Fitters screw G1/4 pipe fittings (ISO 228) into a moulded plastic air-treatment unit and pull them up to 10 N m. We need the piece that carries this thread. Depths count from the housing's end face, which it mustn't stand proud of.
- The housing has a hexagonal pocket, 24.2 mm across flats and 6.5 mm deep, then a plain 19 mm bore to 12.5 mm. A chamfer 0.8 mm long opens the bore's mouth to 19.8 mm.
- Two 2.2 mm screws cross the pocket, 3.25 mm deep and 10.4 mm either side of the axis. They are driven after the piece is in.
- It must seal in the 19 mm bore at 15 bar, which pushes it out with 1.5 × 284 = 425 N.
- The fitting's shoulder needs a flat seat of 20 mm diameter.
- Condensate and mineral oil are present, at 0 to 45 °C.
- We need 100,000 a year and have our own bar lathes.

A G1/4 thread has to survive 10 N m in a plastic housing, so it sits in metal: brass C360, turned from 24 mm hexagon bar and nickel-plated. The bar's own flats stop it turning, so nothing is milled.

A groove in the hexagon, 2.5 mm wide and 18.5 mm in diameter, takes the cross screws. They bear on its inner flank, hold the piece home and carry 213 N each. The groove leaves 4 mm of flat. Each half flat then takes about 10,000 / (6 × 4.6) = 360 N on 6.9 × 4 = 28 mm², an average of 13 MPa on the plastic.

The 18.85 mm spigot carries a 16 x 1.5 mm O-ring. Its groove leaves 1.15 mm for the cord, a 23% squeeze, and 1.8 mm of brass outside the thread. A chamfered nose leads the spigot into the bore, and the chamfer at the bore's mouth then squeezes the O-ring, which stands about 19.7 mm across.

The thread runs right through the 12.5 mm length. The end face is flush, so a fitting's shoulder tightens against brass.

The part in FreeCAD (millimetres):

```python
"""Port bushing."""

import math

import FreeCAD as App
import Part
from FreeCAD import Vector

LEAD_IN = 0.8
GLAND = 1.15
MODULE = 42
HALF = MODULE / 2
G14_D = 13.16
G14_CHAMFER = 0.6
CROSS_X = 17.75
HEX_AF, BUSHING_L = 24, 12.5
HEX_L, LOCK_GROOVE_D, LOCK_GROOVE_W, CROSS_SCREW_D = 6.5, 18.5, 2.5, 2.2
LOCK_GROOVE_AT = HALF - CROSS_X - (LOCK_GROOVE_W - CROSS_SCREW_D) / 2  # the screws bear on its inner flank and hold the spigot home
SPIGOT_D = 18.85
SPIGOT_BORE = 19
SEAL_AT = 8.8
SEAL_GROOVE_W = 2


def revolved(profile):
    """Revolves (radius, height) points about the z axis."""
    points = [Vector(r, 0, z) for r, z in profile]
    section = Part.Face(Part.makePolygon(points + points[:1]))
    return section.revolve(Vector(0, 0, 0), Vector(0, 0, 1), 360)


def grooved(d, root_d, middle, width):
    """The four corners of a groove, rising."""
    low, high = middle - width / 2, middle + width / 2
    return [(d / 2, low), (root_d / 2, low), (root_d / 2, high), (d / 2, high)]


def spigot_profile():
    """Outside of the bushing, from the housing's end face inward."""
    r, corner = SPIGOT_D / 2, HEX_AF * 0.6
    return [(corner, 0), *grooved(2 * corner, LOCK_GROOVE_D, LOCK_GROOVE_AT, LOCK_GROOVE_W), (corner, HEX_L), (r, HEX_L),
            *grooved(SPIGOT_D, SPIGOT_BORE - 2 * GLAND, SEAL_AT, SEAL_GROOVE_W), (r, BUSHING_L - LEAD_IN), (r - LEAD_IN / 2, BUSHING_L)]


def hexagon(af, low, high):
    radius = af / math.sqrt(3)
    points = [Vector(radius * math.cos(math.radians(a)), radius * math.sin(math.radians(a)), low) for a in range(0, 360, 60)]
    outline = Part.Face(Part.makePolygon(points + points[:1]))
    return outline.extrude(Vector(0, 0, high - low))


r = G14_D / 2
bushing = revolved([(r, G14_CHAMFER), (r + G14_CHAMFER, 0), *spigot_profile(), (r, BUSHING_L)])
bushing = bushing.common(hexagon(HEX_AF, 0, BUSHING_L))

result = bushing
Part.show(result)
```
